Front closure for the little housing of a patient's stop button. 20 a year.

The housing's open end is 40 × 34 mm with 2 mm corners. From its centre, M3 threads 8 deep stand 16.5 to the left and right. The opening between them is 26 wide and 28 high.

The button is bought: M16 × 1 thread, 12 long, under a 23 mm collar. Behind the thread its body is 14 mm in diameter and ends 28 behind the collar. The housing's pocket is 45 mm deep, and the button's wires need room in it too. The patient finds the button by touch in the dark and may hit it with 200 N, and it must not push in. Hands and disinfectant touch the surface.

The button's thread sets the thickness. It is 12 mm long, and a cap 14 mm thick gives the whole of it its hold, so the button screws straight into the cap and no nut is needed inside. The body then reaches 14 mm into the housing, which leaves 31 of the 45 mm for the wires.

A blow lands on the collar, which rests on the cap's face, and passes into the housing's rim.

I mill it from 6061-T6 bar in two set-ups, tap the centre M16 × 1 and anodise it black. A thread this fine keeps its shape in metal after repeated knocks.

The outline repeats the housing's 40 × 34 with 2 mm corners, so no step catches the hand. A hand that strikes for the button in the dark could cut itself on a square front edge, so that edge has a 0.5 mm chamfer all round. The screw heads end 0.65 mm from the cap's sides, which leaves 0.15 mm of flat beside them, so it can't be much larger. Two 3.4 mm holes take M3 × 20 screws, which reach 6 mm into the housing. Their heads stay 2 mm clear of the collar.

CAD program (FreeCAD, mm):

```python
"""Hand cap."""

import FreeCAD as App
import Part
from FreeCAD import Vector

CLEAR = {3: 3.4, 4: 4.5, 5: 5.5, 6: 6.6, 8: 9, 10: 11}
HAND_BOX = (40, 34, 50)
HAND_CAP = 14
HAND_CAP_SCREW = 16.5
HAND_BUTTON = 16
SIDES = (-1, 1)
HAND_CAP_HOLES = [Vector(side * HAND_CAP_SCREW, 0, 0) for side in SIDES]

width, depth = HAND_BOX[:2]
cap = Part.makeBox(width, depth, HAND_CAP, Vector(-width / 2, -depth / 2, 0))
corners = [e for e in cap.Edges if abs(e.CenterOfMass.z - HAND_CAP / 2) < 0.01]
cap = cap.makeFillet(2, corners)
front = [e for e in cap.Edges if e.CenterOfMass.z > HAND_CAP - 0.01]
cap = cap.makeChamfer(0.5, front)  # the front edge, which a hand may strike

holes = [Part.makeCylinder(CLEAR[3] / 2, HAND_CAP + 2, p - Vector(0, 0, 1)) for p in HAND_CAP_HOLES]
holes.append(Part.makeCylinder(HAND_BUTTON / 2, HAND_CAP + 2, Vector(0, 0, -1)))
cap = cap.cut(holes)

result = cap
Part.show(result)
```
